- Keeps oil thrown up by two outlet valves away from a vacuum pump's exhaust opening, while the gas gets past.
- Datum: shaft axis and front face of the pumping stack; z runs from there toward the motor, in mm.
- The valves lie in an oil tray on the stack, 80 wide, oil surface at height 53. Their outlets are at z 22 and 94, with reeds 12 wide along z.
- The exhaust opens downward at z 8; its lowest ribs are at height 65. The case's walls stand 58 or more to each side.
- M6 bolts with 12 mm washers clamp the front face at height 14, 42 to each side.
- A post with an M4 screw ends at height 57, z 41, on the centre line.
- An oil pump covers the front face: 68 wide, up to height 32, with a plug up to 41.
- Oil mist, to 80 °C. 3,000 yearly.

The gas can turn a corner and the heavier drops cannot, so a flat roof over both valves is enough. I make it with its legs from one piece of 1.5 mm DC01, laser cut and bent once. The oil mist protects it from rust.

The roof is 102 mm wide, 11 mm past the tray on each side, and reaches z 100, the far edge of the second reed. Its underside is 4 mm above the oil. Gas leaves sideways and rises through at least 7 mm beside each wall; drops hit the sheet and fall back.

At the front the sheet turns down into two legs, 16 mm wide, which the existing M6 bolts clamp. The arch between them is 70 mm wide and reaches height 44. It clears the oil pump by 1 mm on each side and its plug by 3 mm, so the pump comes off without touching the baffle.

Held only at the front, the roof would be a 100 mm tongue free to shake. The screw at z 41 shortens that to 59 mm.

The part in FreeCAD (millimetres):

```python
"""Baffle. Its legs lie under the upper tie bolts; its roof covers both valves, and is screwed to a post between them."""

import math

import FreeCAD as App
import Part
from FreeCAD import Vector

CLEAR = {3: 3.4, 4: 4.5, 5: 5.5, 6: 6.6, 8: 9}


def pair(x, y):
    return [(-x, y), (x, y)]


END_PLATE_T, FIRST_L, CENTRE_T, SECOND_L = 12, 60, 32, 20
TIE_BOLTS = pair(42, 14) + pair(29, -39)
BAFFLE_T, BAFFLE_W, BAFFLE_Z, BAFFLE_L, BAFFLE_LEG, BAFFLE_ARCH = 1.5, 102, 58.5, 100, 6, (70, 44, 4)
BAFFLE_POST = 9  # from the centre plate's front face
REAR_X = -END_PLATE_T
FIRST_X = REAR_X - FIRST_L
CENTRE_X = FIRST_X - CENTRE_T
SECOND_X = CENTRE_X - SECOND_L
FRONT_X = SECOND_X - END_PLATE_T


def bore(shape, plane, spots, d, depth):
    """Holes that go in against the plane's normal, or along it if depth is negative."""
    holes = [
        Part.makeCylinder(d / 2, abs(depth), Vector(x, y, 0), Vector(0, 0, -depth)).transformed(plane.toMatrix())
        for x, y in spots
    ]
    return shape.cut(holes)


def level(height, z):
    """A plane that looks up, with its origin over the shaft at z."""
    return App.Placement(Vector(0, height, z), App.Rotation(Vector(1, 0, 0), -90))


POST_X = CENTRE_X + BAFFLE_POST

# The section, with both arcs of the bend about one centre
inner = BAFFLE_Z - BAFFLE_T
bend_y, bend_z = inner - BAFFLE_T, BAFFLE_T


def point(y, z):
    return Vector(-BAFFLE_W / 2, y, z)


def bend(r):
    middle = r * math.sqrt(0.5)
    return Part.Arc(
        point(bend_y, bend_z - r),
        point(bend_y + middle, bend_z - middle),
        point(bend_y + r, bend_z),
    ).toShape()


section = Part.Wire([
    Part.makeLine(point(BAFFLE_LEG, -BAFFLE_T), point(bend_y, -BAFFLE_T)),
    bend(2 * BAFFLE_T),
    Part.makeLine(point(BAFFLE_Z, bend_z), point(BAFFLE_Z, BAFFLE_L)),
    Part.makeLine(point(BAFFLE_Z, BAFFLE_L), point(inner, BAFFLE_L)),
    Part.makeLine(point(inner, BAFFLE_L), point(inner, bend_z)),
    bend(BAFFLE_T),
    Part.makeLine(point(bend_y, 0), point(BAFFLE_LEG, 0)),
    Part.makeLine(point(BAFFLE_LEG, 0), point(BAFFLE_LEG, -BAFFLE_T)),
])
baffle = Part.Face(section).extrude(Vector(BAFFLE_W, 0, 0))

arch = Part.makeBox(
    BAFFLE_ARCH[0], 2 * BAFFLE_ARCH[1], BAFFLE_T,
    Vector(-BAFFLE_ARCH[0] / 2, -BAFFLE_ARCH[1], -BAFFLE_T),
)
arch = arch.makeFillet(BAFFLE_ARCH[2], [e for e in arch.Edges if e.BoundBox.ZLength > BAFFLE_T / 2])
baffle = baffle.cut(arch)

baffle = bore(baffle, App.Placement(), TIE_BOLTS[:2], CLEAR[6], BAFFLE_T)
baffle = bore(baffle, level(BAFFLE_Z, POST_X - FRONT_X), [(0, 0)], CLEAR[4], BAFFLE_T)

result = baffle
Part.show(result)
```
